- Closes the optics pocket of a plate reader's read head against stray light, and holds two optical fibres square to the head's face.
- Datum: midway between two M3 threads in that flat face, at x ±10.5; x and y as seen from the head's side, mm.
- The pocket's mouth lies within x -7.1 to 5.9, y ±11.
- Fibre axes: emission at (0.4, -5.5), excitation at (-1.55, 5.5).
- Each fibre ends in a fitting with an M9 x 1 thread 5 mm long, under a head 10.5 mm in diameter. The thread's end must not stand out into the pocket.
- The face ends at y ±12.5. Either of those edges may be the head's seat, so nothing may reach past them.
- Free depth in front of the face: 8 mm.
- Up to 50 °C; no load but the fibres.
- Two per reader, 1,200 a year.

The two fibre threads set the thickness. At 6 mm, the plate takes all 5 mm of an M9 x 1 fitting, five turns, and keeps its end 1 mm back from the pocket. It also leaves 2 mm of the free depth.

The fibre axes are 11.2 mm apart. That leaves 2.2 mm of metal between the threads and 0.7 mm between the fittings' heads, so both can be screwed in side by side.

The outline is 30.6 x 24 mm. In height it stops 0.5 mm short of each of the face's edges, which keeps the head on its seat. In its 3.4 mm holes the cap can shift by 0.2 mm on the M3 screws, and tilted it rises 0.25 mm near its ends. At a height of 24.6 mm, 0.2 mm short of each edge, it could stand 0.05 mm past the edge even before any error of cutting and drilling; at 24 mm, 0.25 mm is left for such errors. It laps the pocket's mouth by 1 mm above and below, and by more at the sides, which shuts out light.

It is a flat piece with through holes only, so I laser cut it from 6061 plate, then drill and tap it in a jig that places the threads. Black anodising keeps its inner face from reflecting.

CAD program (build123d, mm):

```python
"""Head cap. The brief's datum is at x -5.5, y 34.5 here; the face at z = 6 lies against the head."""

import math
from build123d import *

ADD = Mode.ADD
CUT = Mode.SUBTRACT
DOWN = (0, 0, -1)
ON_BASE = (Align.CENTER, Align.CENTER, Align.MIN)
PITCH = {3: 0.5, 4: 0.7, 5: 0.8, 9: 1}
CLEAR = 3.4


def tan(angle): return math.tan(math.radians(angle))


def grid(x, y, dx, dy): return sorted({(x + i * dx / 2, y + j * dy / 2) for i in (-1, 1) for j in (-1, 1)})


def level(points, z): return [(x, y, z) for x, y in points]


def bores(points, along, d, depth, kind="drill"): return [(p, along, d, depth, kind) for p in points]  # kind: drill, ream, tap (all through); flat, seat (bored), blind (tapped); thread (in a bore)


def facing(point, way): return Location(Plane(point, z_dir=way))


def grown(box, by): return box[0] - by, box[1] + by, box[2] - by, box[3] + by


HEAD = (-26, 30, -14, 10, 22, 47)
LEAN = 10
EMISSION_Z = 29
EXCITATION_Z = 40
PORT_THREAD = 9
CAP, CAP_T, CAP_SCREWS = grown((-21.3, 10.3, *HEAD[4:]), -0.5), 6, grid(-5.5, (HEAD[4] + HEAD[5]) / 2, 21, 0)  # 0.5 short of the head's seats: the cap can rise 0.25 on its screws
CAP_PORTS = [(-z * tan(LEAN), z) for z in (EMISSION_Z, EXCITATION_Z)]
CAP_HOLES = bores(level(CAP_PORTS, CAP_T), DOWN, PORT_THREAD, CAP_T, "tap") + bores(level(CAP_SCREWS, CAP_T), DOWN, CLEAR, CAP_T)


def block(x0, x1, y0, y1, z0, z1, mode=ADD, r=0, taper=0, plane=Plane.XY):
    """A rectangle drawn at z0 and extruded to z1."""
    with BuildSketch(plane.offset(z0)) as plan:
        with Locations(((x0 + x1) / 2, (y0 + y1) / 2)):
            RectangleRounded(x1 - x0, y1 - y0, r) if r else Rectangle(x1 - x0, y1 - y0)
    extrude(plan.sketch, z1 - z0, taper=taper, mode=mode)


def drill(holes):
    for d, depth, kind in dict.fromkeys(h[2:] for h in holes):
        with Locations(*[facing(*h[:2]) for h in holes if h[2:] == (d, depth, kind)]):
            Cylinder(d / 2, depth, align=ON_BASE, mode=CUT)
            if kind == "blind":
                Cylinder((d - PITCH[d]) / 2, depth + 2.5, align=ON_BASE, mode=CUT)


with BuildPart() as cap:
    block(*CAP, 0, CAP_T, r=2)
    drill(CAP_HOLES)

result = cap.part
```
